This closes the outer end of a pivot on a palletizing arm, where a greased taper roller bearing sits in an aluminium housing. Dust must stay out and grease in. The housing rocks up to 58° each way about a shaft that ends inside.

Take the housing's end face as zero. The face is a ring about 122 mm across outside, with a bore of 89.96 mm. Two M4 threads lie opposite each other on a 106 mm circle. Inside, the shaft ends 3 mm below the face. Its nut is 70 mm across and starts there too, within a few millimetres; the bearing's inner ring begins 22 mm down. Nothing limits the room straight out from the face, but beside it a levelling rod swings past: its edge comes to 79 mm from the pivot's axis, and to about 65 mm if the arm runs hard into its stops. There is no load beyond knocks and cleaning. 300 a year, and it must come off with a hand tool.

A spigot locates the cap in the bearing's own bore: 89.86 mm across, so it slides in with 0.1 mm of play, and 8 mm deep, which stops 14 mm short of the inner ring. Its wall is about 4 mm, and the 82 mm pocket inside clears the 70 mm nut by 6 mm all round.

The pocket runs on 6 mm into the lid. That leaves 9 mm over the shaft's end and room for grease, under a roof of 4 mm. The rim is 10 mm thick and 120 mm across, just inside the housing's edge, with two 4.5 mm holes on the 106 mm circle.

At 300 a year a mould or die isn't worth its cost. The cap is turned from aluminium bar in two chuckings and drilled in a jig. Aluminium matches the housing and cuts fast.

The part in build123d (millimetres):

```python
"""Wrist cap."""

import math
from types import SimpleNamespace as Sizes
from typing import NamedTuple
from build123d import *

def polar(radius, angle):
    return Vector(radius * math.cos(math.radians(angle)), radius * math.sin(math.radians(angle)))


def circle_of(count, d, z=0, start=0):
    return [Pos(polar(d / 2, start + 360 * k / count)) * Pos(0, 0, z) for k in range(count)]


def on(frame, places, then=Location()):
    return [frame * place * then for place in places]


class Holes(NamedTuple):
    """Like holes. Each place stands on the face, its z pointing out of the metal."""
    places: list
    d: float
    depth: float
    kind: str = "clear"  # clear, flat (a spot face or counterbore), sunk, point (of a drill), ream or tap (through), blind, blind ream or blind tap
    pitch: float = 0  # of a fine thread


PITCH = {3: 0.5, 4: 0.7, 5: 0.8, 6: 1, 8: 1.25, 10: 1.5, 12: 1.75, 16: 2, 20: 2.5}
TAP_DRILL = {3: 2.5, 4: 3.3, 5: 4.2, 6: 5, 8: 6.8, 10: 8.5, 12: 10.2, 16: 14, 20: 17.5}
CLEAR = {3: 3.4, 4: 4.5, 5: 5.5, 6: 6.6, 8: 9, 10: 11, 12: 13.5, 16: 17.5, 20: 22}
FIT = 0.05  # play of a pilot, off the inner piece
CUP_PRESS = 0.04  # off the seat of a bearing's outer ring
WRIST_BEARING = Sizes(name=30210, bore=50, d=90, width=21.75, cup=17, seal=(70, 90, 10), nut=(50, 1.5, 70, 16), shoulder=78, spacer=(50.3, 60.3), fillet=5)
CAP_WALL = 4
WRIST_CAP = Sizes(d=120, t=10, spigot=8, screws=circle_of(2, 106, start=40))


def flat_face(*points):
    return Face(Wire.make_polygon(points))


def lathe(*profile, mode=Mode.ADD, at=Location()):
    """Revolves the points (diameter, z) about z."""
    revolve(at * flat_face(*[(d / 2, 0, z) for d, z in profile]), Axis(at.position, Plane(at).z_dir), mode=mode)


def drill_size(holes):
    if "tap" in holes.kind:
        return holes.d - holes.pitch if holes.pitch else TAP_DRILL[holes.d]
    return holes.d - (0.3 if holes.d <= 13 else 0.5) * ("ream" in holes.kind)


def drilled_depth(holes):
    return holes.depth + (2 * (holes.pitch or PITCH[holes.d]) if "blind" in holes.kind else 0)


def drill(*sets):
    for holes in sets:
        d, depth, steps = holes.d, holes.depth, []
        if "blind" in holes.kind:
            core, deep = drill_size(holes), drilled_depth(holes)
            steps = [(core, -depth)] * (core < d) + [(core, -deep), (0, -deep - 0.3 * core)]
        cone = {"sunk": d / 2, "point": 0.3 * d}.get(holes.kind)
        profile = [(0, 0), (d, 0), (0, -cone)] if cone else [(0, 0), (d, 0), (d, -depth), *(steps or [(0, -depth)])]
        tool = Solid.revolve(flat_face(*[(a / 2, 0, z) for a, z in profile]), 360, Axis.Z)
        add([place * tool for place in holes.places], mode=Mode.SUBTRACT)


def turned(*profile, holes=()):
    with BuildPart() as piece:
        lathe(*profile)
        drill(*holes)
    return piece.part


def lifted(places, z, then=Location()):
    return on(Pos(0, 0, z), places, then)


def cap_holes(sizes):
    return Holes(lifted(sizes.screws, sizes.t), CLEAR[4], sizes.t)


sizes = WRIST_CAP
bearing = WRIST_BEARING

d, inside = bearing.d - CUP_PRESS - 2 * FIT, bearing.d - 2 * CAP_WALL

result = turned((0, sizes.t), (sizes.d - 4, sizes.t), (sizes.d, sizes.t - 2), (sizes.d, 0), (d, 0), (d, 1 - sizes.spigot), (d - 1, -sizes.spigot), (inside, -sizes.spigot), (inside, sizes.t - CAP_WALL), (0, sizes.t - CAP_WALL),
              holes=[cap_holes(sizes)])
```
